Needed: the left bearing of a tilting camera head, which also ends the head's travel. Distances are outward from the head's centre plane; bearings run from the rear through up, about the tilt axis.

The head's hollow trunnion is 7.8 mm across and ends at 20.2 mm; the head's shoulder ends at 18.3 mm. From that shoulder a lug stands out to 19.8 mm, reaching a radius of 5.2 mm. Its leading face is at 262 degrees at the start and must stop after 90 degrees, at 352. The lug is 2 mm thick behind that face.

The piece closes a hollow cheek: a drum of 8.7 mm outer radius with 1.1 mm walls and a neck up to the chin, with stops at 20 mm. A screw, 1.4 x 4 mm, comes inward from a seat at 23 mm, through 1.1 mm of wall, at radius 5.9 mm and 152 degrees.

The tilt motor can push with 20 mN m. Make 200,000 a year.

The plate fills the space between the head's shoulder and the cheek's stops: 1.5 mm thick, from 18.5 to 20 mm, so the shoulder keeps 0.2 mm. Its outline follows the inside of the cheek with about 0.1 mm to spare. ABS is enough for a bearing that turns slowly and seldom; the bore is 8.0 mm, 0.2 mm over the trunnion.

The end stop is a slot cut out of the bore's lower side, 5.45 mm in radius. It spans 117 degrees at its rim: 27 for the 2 mm lug with a little play, and 90 for the travel. At 20 mN m the lug pushes with 20 / 4.6 = 4.3 N on about 1.4 mm², or 3 MPa. Outside the slot 2 mm of plate remain.

A 3 mm boss with a 1.1 mm pilot hole reaches out to meet the cheek's wall, and takes the screw. It stands clear of the slot. The piece is moulded flat and parted through its edge.

The model, in build123d:

```python
"""Left cheek plate."""

import math
from build123d import *

WALL = 1.1
DRAFT = 1
RIB_DRAFT = 0.6
PLAY = 0.2
SMALL_PILOT = 1.1
SMALL_BOSS = 3.0
CHIN_Z = 36.4
TILT_Z = 22.2
TILT_UP = 8
TILT_RANGE = 90
JOURNAL_D = 7.8
CHEEK_X = (18.5, 24.5, 27.4)
CHEEK_R = 8.7
PLATE_THICK = 1.5
CHEEK_TOP = (5.5, 16.5)  # from and to along y, under the chin
CHEEK_NOTCH, NOTCH_SEAT = (5.9, 152), 23  # radius and bearing of the screw, and x of its seat
STOP_R = (JOURNAL_D / 2, 5.3)


def lean(height, draft=DRAFT):
    return abs(height) * math.tan(math.radians(draft))


def polar(radius, angle):
    return radius * math.cos(math.radians(angle)), radius * math.sin(math.radians(angle))


def peg(x, y, root, tip, d, draft=RIB_DRAFT, at=Plane.XY, tip_d=None):
    """A boss or a cored hole, d across at its root, that narrows toward its tip."""
    plane = Plane(at.from_local_coords((x, y, root)), x_dir=at.x_dir, z_dir=at.z_dir * math.copysign(1, tip - root))
    tip_d = tip_d or d - 2 * lean(tip - root, draft)
    return Solid.make_cylinder(d / 2, abs(tip - root), plane) if tip_d == d else Solid.make_cone(d / 2, tip_d / 2, abs(tip - root), plane)


ALONG_X = Plane.YZ  # (y, z) outlines, levels along x


def cheek_outline(x, inset):
    """About the tilt axis: a drum, with a neck up to the chin."""
    top, r = CHIN_Z - TILT_Z, CHEEK_R - inset
    drum = Edge.make_three_point_arc(*((x, *polar(r, a)) for a in (118, 225, 330)))
    rear = CHEEK_TOP[1] - 1.45 * inset
    neck = [(x, rear, top - 3.6 - 0.45 * inset), (x, rear, top - inset), (x, CHEEK_TOP[0] + 0.25 * inset, top - inset)]
    return Wire([drum, *Wire.make_polygon([drum @ 1, *neck, drum @ 0], close=False).edges()])


def cheek_body(*levels):
    return Solid.make_loft([cheek_outline(x, inset) for x, inset in levels], ruled=True)


def cheek_plate():
    """Closes a cheek toward the head, and is the bearing of its trunnion."""
    inner, screw = CHEEK_X[0], polar(*CHEEK_NOTCH)
    with BuildPart() as plate:
        add([cheek_body((inner, WALL + 0.12), (inner + PLATE_THICK, WALL + 0.12)), peg(*screw, inner + PLATE_THICK, NOTCH_SEAT - WALL, SMALL_BOSS, 0, ALONG_X)])
        add([peg(0, 0, inner, NOTCH_SEAT, JOURNAL_D + PLAY, 0, ALONG_X), peg(*screw, inner, NOTCH_SEAT, SMALL_PILOT, 0, ALONG_X)], mode=Mode.SUBTRACT)
    return plate.part


with BuildPart() as plate:
    add(cheek_plate().mirror(Plane.YZ))
    first, reach = 270 - TILT_UP, STOP_R[1] + 0.15
    with BuildSketch(ALONG_X.offset(-CHEEK_X[0])):  # the slot that the head's stop lug runs in
        with BuildLine():
            arc = CenterArc((0, 0), reach, first - 27, TILT_RANGE + 27)
            Polyline(arc @ 1, (0, 0), polar(STOP_R[0] - 0.6, first - 37), arc @ 0)
        make_face()
    extrude(amount=-PLATE_THICK, mode=Mode.SUBTRACT)

result = plate.part
```
